- The running surface of a driven wheel on a machinery skate. It grips smooth concrete.
- It sits on a steel core 120 mm across and 90 mm wide.
- The wheel's axis must lie 67.5 mm above the floor when unloaded.
- A fixed wall stands 2 mm beyond the core's outer face; another wheel turns about 7 mm beyond the inner face.
- Load 32 kN, at 22.5 rpm at most.
- Peak torque 448 N m, forward and back.
- The skate turns on the spot under load, which scrubs the surface.
- Oil drips, dust and grit.
- 600 a year.

Core and axle height fix the thickness at 7.5 mm and the diameter at 135 mm. What remains is the material, the bond and the edges.

I choose a hard polyurethane, about 95 Shore A. It stands scrubbing and oil, and a thin hard layer flattens little. It is moulded straight onto the core, so the bond carries the torque over the full 90 mm, and then turned true.

Under load the tread bulges sideways, and the wall is only 2 mm away. So both flanks slope in by 1.5 mm toward the floor, and the edges have a 3 mm radius. That also keeps the edges from tearing in a turn. A flat of about 82 mm is left to carry the load. Its life under 32 kN has to be tested.

The part in build123d (millimetres):

```python
"""Tread."""

from build123d import *

WHEEL_D, WHEEL_W, TREAD_T, TREAD_R, TREAD_TAPER = 135, 90, 7.5, 3, 1.5
CORE_D = WHEEL_D - 2 * TREAD_T


def outline(corners, plane=Plane.XY):
    """A face through corners (x, y); a third number rounds that corner."""
    turning = sum(a[0] * b[1] - b[0] * a[1] for a, b in zip(corners, [*corners[1:], corners[0]]))
    with BuildSketch(plane) as face:
        Polygon(*[c[:2] for c in (corners if turning > 0 else corners[::-1])], align=None)
        for corner in corners:
            if len(corner) == 3:
                fillet(face.vertices().sort_by_distance((*corner[:2], 0))[0], corner[2])
    return face.sketch


def half_section(corners):
    """The (radius, z) section of a round piece."""
    return outline(corners, Plane.XZ)


d = WHEEL_D

with BuildPart() as tread:
    revolve(half_section([(CORE_D / 2, 0), (d / 2, TREAD_TAPER, TREAD_R), (d / 2, WHEEL_W - TREAD_TAPER, TREAD_R), (CORE_D / 2, WHEEL_W)]), Axis.Z)

result = tread.part
```
